Job: to set the preload of a small spring that decides when a safety valve opens, and then to stay put.

- It runs in an M8 x 1 thread, 6 mm deep from the valve body's outer face, and must not stand out of it.
- The spring is 6 mm outside and 5 mm inside, with a rate of 0.55 N/mm. Its outer end lies 4 mm below the face at the nominal setting.
- A 4 mm valve stem runs through the middle and stands out of the body, moving freely.
- The valve's air passes between stem and screw and needs 4 mm².
- It is set from outside with the stem in place, at about 5 N of spring force.

We need 100 a year.

The stem sticks out through the middle, so an ordinary screwdriver or hex key can't reach. I make the screw a threaded ring with a slot across its outer face, 1 mm wide and 1 mm deep, for a forked driver that straddles the stem.

It is 3 mm long, and its outer face lies 1 mm below the body's at the nominal setting. That leaves one turn to take off up to 0.55 N, and 2 mm of thread below to add up to 1.1 N. One turn is 1 mm, or 0.55 N, which is fine enough to set by hand. A drop of lacquer then locks it.

The turn to take off is there for a strong spring. One that comes 10% strong presses with about 0.5 N too much. A 4 mm screw is flush at the nominal setting and can't ease it: backing off a turn makes it stand out by 1 mm. As the screw lies below the face, the driver's fork must be no wider than 6.8 mm, to follow it into the thread.

The 4.6 mm hole leaves 4.05 mm² round the stem and is still smaller than the spring's inside. The 0.6 mm lead chamfer leaves a 6.8 mm face, so the 6 mm spring sits fully on it.

Free-cutting brass is threaded, drilled and parted off on the lathe, then slotted on the mill.

The part in CadQuery (millimetres):

```python
"""Setting screw. Sets the safety valve from outside with a forked driver, by 0.55 N a turn; a drop of lacquer then locks it.
The origin is on the inner end, which bears on the spring; z points out of the valve body."""

import cadquery as cq

SETTER_D = 8
SETTER_L = 3  # 1 below the body's face at the nominal setting, so that a turn back can ease the spring
SETTER_HOLE = 4.6
SETTER_SLOT = 1

screw = (
    cq.Workplane("XY")
    .circle(SETTER_D / 2)
    .extrude(SETTER_L)
    .faces("<Z")
    .edges()
    .chamfer(0.6)
    .faces(">Z")
    .workplane(origin=(0, 0, SETTER_L))
    .hole(SETTER_HOLE)
)
slot = cq.Workplane("XY", origin=(0, 0, SETTER_L)).box(2 * SETTER_D, SETTER_SLOT, 2 * SETTER_SLOT)

result = screw.cut(slot)
```
